A model submarine stands on two skid tubes, and each hangs from a lengthwise bar. Design that bar; the boat needs two.

Datum: the bar's own axis, with x = 0 at the forward arm, x forward.

- Two 2.5 mm steel arms cross on top of the bar at x = -36.5 and 0, and are welded to it.
- The skid tube, 9 mm in diameter, runs parallel, with its axis 7.8 mm outboard and 7.4 mm below.
- Rubber rings lash bar and tube together at x = -46 and 12.5, with a fillet of glue beside them.
- A headlamp sits on the bar from x = -13 to -3, with a groove of 2.3 mm diameter.

If someone leans on the middle of the boat, each lashing point passes on 10 N upward. It lives in fresh water.

The bar must run straight past arms and lamp, yet touch a tube that lies lower and further out. A joggle at each end does this, and both lie in one plane, so the bar is bent flat from 2 mm 304 rod. That stainless steel welds to the arms and stands the water.

The lamp's groove fits 2 mm rod. The worst section is at the forward arm: 10 N × 12.5 mm of bending and 10 × 7.8 of torsion. Together they give about 181 MPa, against roughly 205 MPa for 304 softened by the weld. It holds, with little to spare.

Each joggle steps 6 mm at 65°, with bends of 2 mm radius on the axis. The middle is straight for 39.5 mm, which takes in both arms and the lamp. The feet are straight for 5.7 mm aft and 8.7 mm forward, and lie along the tube under the lashings.

The part in build123d (millimetres):

```python
"""Skid bar. Flat in XY: the bar lies on the x axis and its feet at y = JOG.
On the boat y points outboard and 24 degrees down, so that the feet touch the tube."""

import math
from build123d import *

def sin(degrees):
    return math.sin(math.radians(degrees))


def cos(degrees):
    return math.cos(math.radians(degrees))


def tan(degrees):
    return math.tan(math.radians(degrees))


ROD_D = 2
BEND_R = 2
JOG = 6
JOG_ANGLE = 65
BAR_XS, FOOT_XS = (-38, 1.5), (-49, 15.5)
JOG_LEG = (JOG - 2 * BEND_R * (1 - cos(JOG_ANGLE))) / sin(JOG_ANGLE)
JOG_L = 2 * BEND_R * sin(JOG_ANGLE) + JOG_LEG * cos(JOG_ANGLE)

corner = BEND_R * tan(JOG_ANGLE / 2)
with BuildPart() as bar:
    with BuildLine() as path:
        FilletPolyline((FOOT_XS[0], JOG), (BAR_XS[0] - JOG_L + corner, JOG), (BAR_XS[0] - corner, 0), (BAR_XS[1] + corner, 0),
                       (BAR_XS[1] + JOG_L - corner, JOG), (FOOT_XS[1], JOG), radius=BEND_R)
    with BuildSketch(Plane((FOOT_XS[0], JOG, 0), z_dir=(1, 0, 0))):
        Circle(ROD_D / 2)
    sweep(path=path.wire())

result = bar.part
```
